A ribbed cap should give the robot's left shoulder its rounded outline. It swings with the arm forwards and back, but stays still while the arm lifts sideways. Datum is the shoulder's centre: x outward, y back, z up.

The bracket that carries it has a flat rear face at y 36, with M3 threads at x −24, z ±9. Inside, the lifting drive and its cover fill a cylinder along y, 38 mm in radius, from y −43 to 28. A 4 mm cable turns with the drive and bows out to a radius of about 50 mm, near x 38, y 38, z −32 while the arm hangs. The chest's side is at x −45, but a plate and the ends of two ties stand out from it to x −36, between y −10 and 22 and z 48 and 73. When the arm is lifted to its limit of 120°, its collar comes in to x 22, z 57. Below z −50 the arm needs the room.

There is no load but knocks. Twenty a year, for indoor use.

The lifted arm sets the outer edge. At 120° its collar reaches x 22, z 57, so the cap ends near x 19, z 54 there. On the chest side it stops at about x −30, some 15 mm short of the chest's side and 6 mm short of the plate and ties that it swings past. What remains is an arch about 42 mm wide over the drive, open on both sides and cut off at z −50.

The wall is 3 mm. Grooves, 8 mm high and 1.2 mm deep, form the ribs and leave 1.8 mm. The whole arch leans 4°.

It is held only at the rear, where a foot of 11 × 30 mm reaches in to the bracket. Two M3 screws go in from behind through 6.4 mm wells onto a 3 mm floor. One foot is enough for a cover without load, and the front stays free of screws. Laser-sintered PA12 gives the curved, grooved arch without a mould.

The foot runs out to x −29, past the arch's leaning edge. Trimmed at that edge, about x −27, it would let the upper well break out towards the chest in a slot some 4 mm wide, and leave the lower one only 0.5 mm of wall. At x −29 both wells have 1.8 mm beside them. To close round them to the end, the foot passes through the arch's wall and ends flat at y 64, at most 2 mm proud of the ribs. It fills the ends of two grooves there.

The drive's cable does not clear the cap while it bows out. From about 100° of lift it runs into the rear of the outer edge, and at 110° its bow would lie some 5 mm beyond the wall's inner face. The designer of the arm's cables is asked to tie it down on the drive near x 21, y 20, z −28, taken with the arm hanging, and to lead it from there straight to the drive that twists the arm, no farther out than x 21. At 120° it then clears the edge by some 2 mm. The cap is drawn for a cable led so, and keeps its edge whole.

The model, in CadQuery:

```python
"""Left shoulder cap."""

import math
import cadquery as cq

WALL = 2.5
CAP_ROWS = [(-27, -63, 63, -125, 69, 2.2), (-10, -63, 63, -120, 66, 2.2), (4, -60, 60, -112, 61, 2.2), (15, -57.5, 56, -104, 55.5, 2.2)]  # outward, y, height
CAP_SCREWS = [(-24, -9), (-24, 9)]


def block(x0, x1, y0, y1, z0, z1):
    return cq.Workplane(origin=(x0, y0, z0)).box(x1 - x0, y1 - y0, z1 - z0, centered=False)


def polar(radius, angle):
    return radius * math.cos(math.radians(angle)), radius * math.sin(math.radians(angle))


def section(z, x0, x1, y0, y1, n, widest):
    """A skin's outline at one height."""
    x, y, edges = (x0 + x1) / 2, widest, []
    for half, depth in (((x1 - x0) / 2, y1 - y), ((x0 - x1) / 2, y0 - y)):
        spots = []
        for k in range(13):
            c, s = polar(1, 15 * k)
            r = (abs(c) ** n + abs(s) ** n) ** (1 / n)
            spots.append(cq.Vector(x + half * c / r, y + depth * s / r, z))
        pull = depth * math.pi / 12
        edges.append(cq.Edge.makeSpline(spots, tangents=[cq.Vector(0, pull, 0), cq.Vector(0, -pull, 0)], parameters=list(range(13)), scale=False))
    return cq.Wire.assembleEdges(edges)


def evened(rows, count):
    """Rows at even steps on curves that pass through the given ones without overshoot."""
    steps = [math.hypot(b[0] - a[0], max(abs(v - u) for u, v in zip(a[1:5], b[1:5]))) for a, b in zip(rows, rows[1:])]
    rates = [[(v - u) / h for u, v in zip(a, b)] for a, b, h in zip(rows, rows[1:], steps)]
    slopes = [rates[0], *([2 * p * q / (p + q) if p * q > 0 else 0 for p, q in zip(a, b)] for a, b in zip(rates, rates[1:])), rates[-1]]
    even = []
    for i in range(count):
        s, k = i * sum(steps) / (count - 1), 0
        while k < len(steps) - 1 and s > steps[k]:
            s, k = s - steps[k], k + 1
        t, h = s / steps[k], steps[k]
        even.append([(1 + 2 * t) * (1 - t) ** 2 * a + t * (1 - t) ** 2 * h * p + t * t * (3 - 2 * t) * b + t * t * (t - 1) * h * q for a, b, p, q in zip(rows[k], rows[k + 1], slopes[k], slopes[k + 1])])
    return even


def skin(rows, frame, inset=0.0, widest=0):
    """A loft through rows, inset under their surface. Inset by WALL or more, it runs past its ends."""
    rows, sections = evened(rows, 2 * len(rows)), []
    for k, row in enumerate(rows):
        below, above = rows[max(k - 1, 0)], rows[min(k + 1, len(rows) - 1)]
        flare = [(above[i] - below[i]) / (above[0] - below[0]) * (-1) ** i for i in range(1, 5)]
        rise = inset * math.sin(math.atan(sum(flare) / 4))
        if k in (0, len(rows) - 1):
            rise = (1 if k else -1) * (inset >= WALL)
        sides = [row[i] + (-1) ** i * (s * rise - inset * math.hypot(1, s)) for i, s in enumerate(flare, 1)]
        sections.append(section(row[0] + rise, *sides, row[5], widest))
    return cq.Workplane(obj=cq.Solid.makeLoft(sections).moved(frame))


def screw_wells(body, spots, face):
    """Holes from behind that leave a floor of 3 on the face."""
    holes = cq.Workplane("XZ", origin=(0, face - 1, 0)).pushPoints(spots).circle(3.4 / 2).extrude(-5)
    wells = cq.Workplane("XZ", origin=(0, face + 3, 0)).pushPoints(spots).circle(6.4 / 2).extrude(-127)
    return body.cut(wells, clean=False).cut(holes, clean=False)


ROLL_MODULE = (0, 28, 0)


def make_left_shoulder_cap():
    frame = cq.Location((0, 0, 0), (0, 1, 0), 4) * cq.Location(cq.Plane.named("YZ"))
    face = ROLL_MODULE[1] + 8
    cap = skin(CAP_ROWS, frame)
    for z in range(-48, 40, 16):  # ribs
        rib = block(-25 - z / 14, 11 - z / 14, -90, 90, z, z + 8).edges("|Y").fillet(3)
        cap = cap.cut(rib.rotate((0, 0, 0), (0, 1, 0), 8), clean=False)
    cap = cap.union(skin(CAP_ROWS, frame, 1.2), clean=False)
    cap = cap.cut(skin(CAP_ROWS, frame, 3), clean=False)
    foot = block(-29, -18, face, 64, -15, 15).edges("|Y").fillet(4)
    cap = cap.union(foot, clean=False)  # foot, out through the wall, so that it closes round both wells
    cap = cap.cut(block(-60, 60, -90, 90, -140, -50), clean=False)
    return screw_wells(cap, CAP_SCREWS, face)


result = make_left_shoulder_cap()
```
